Two thin discs joined at their rims make the pressure capsule of a 0 to 10 kPa gas gauge. This is the front disc. The gas is dry air or natural gas, on the rear side.

Datum is the joint plane at the rim, with forward positive.
- **Rear disc:** 60 mm across, with a narrow flat rim. The joint is heated to melting and must be gas-tight.
- **Contact pad:** foot 11 mm across, sitting centrally at +1.2 mm.
- **Movement above it:** nearest fixed metal at +3.4 mm.

The centre must rise about 0.8 mm from the rim at 10 kPa, as evenly as possible, and return fully. A stop limits this disc to about 0.9 mm. The pad pushes back with only 0.3 N. The pressure may stay on for months. Quantity: 8,000 a year.

A flat foil stiffens quickly as it bulges, so this disc is corrugated to keep its travel more even. It is 0.08 mm 316L, rolled half hard for a high elastic limit, then blanked and pressed between matched tools.

Four round waves, 5.5 mm apart and 0.45 mm deep, surround a flat centre about 11 mm across for the pad. I estimate 0.8 mm of rise at 10 kPa, still to be tested.

The rim is the weak place, because welding anneals it to a yield of about 200 MPa. Outside the four waves I therefore add a taller one, 2 mm above the rim plane, which takes the bending before it reaches the seam. My estimate is 115 MPa at the weld and 215 MPa in the hard foil.

Bends have a 1.2 mm radius, fifteen times the foil's thickness, so that pressing doesn't thin it sharply. The edge ends in a narrow flat to meet the other disc.

The model, in CadQuery:

```python
"""Front diaphragm. A corrugated dish; its rim lies on z = 0."""

import math

import cadquery as cq

CAPSULE_D = 60
CAPSULE_RIM = 1
FOIL_T = 0.08
DISH = 1.2
EDGE_BEAD = 2  # the tall outer wave keeps bending out of the rim weld: 115 MPa there, 215 in the hard foil
WAVES, WAVE_START, WAVE_PITCH = 4, 5.7, 5.5
WAVE_DEPTH, WAVE_FLAT, WAVE_R = 0.45, 1.1, 1.2


def pressed(thickness, radii, *corners):
    """A round pressing, from the (r, z) corners of one face and their radii; the sheet lies to their left."""
    points = [cq.Vector(r, z) for r, z in corners]

    # where each bend starts and ends, on both faces of the sheet
    near, far = [], []
    for before, corner, after in zip(points, points[1:], points[2:]):
        u, v = (corner - before).normalized(), (after - corner).normalized()
        reach = radii * math.tan(u.getAngle(v) / 2)
        ends = [(corner - u * reach, u), (corner + v * reach, v)]
        near.append([(p.x, p.y) for p, _ in ends])
        far.append([(p.x - d.y * thickness, p.y + d.x * thickness) for p, d in ends])

    # the sheet is level at its centre and at its rim
    (r0, z0), (r1, z1) = corners[0], corners[-1]
    profile = cq.Workplane("XZ").moveTo(r0, z0)
    for start, end in near:
        profile = profile.lineTo(*start).tangentArcPoint(end, relative=False)
    profile = profile.lineTo(r1, z1).lineTo(r1, z1 + thickness)
    for end, start in reversed(far):
        profile = profile.lineTo(*start).tangentArcPoint(end, relative=False)
    return profile.lineTo(r0, z0 + thickness).close().revolve(360, (0, 0), (0, 1))


crest, slope = DISH - FOIL_T, WAVE_PITCH / 2 - WAVE_FLAT
wave = [(0, crest), (slope, crest - WAVE_DEPTH), (WAVE_PITCH / 2, crest - WAVE_DEPTH), (WAVE_PITCH / 2 + slope, crest)]
*corners, (bead_r, _) = [(WAVE_START + k * WAVE_PITCH + r, z) for k in range(WAVES) for r, z in wave]
bead = [(r, EDGE_BEAD - FOIL_T) for r in (bead_r, bead_r + WAVE_FLAT)]

result = pressed(FOIL_T, WAVE_R, (0, crest), *corners, *bead, (CAPSULE_D / 2 - CAPSULE_RIM, 0), (CAPSULE_D / 2, 0))
```
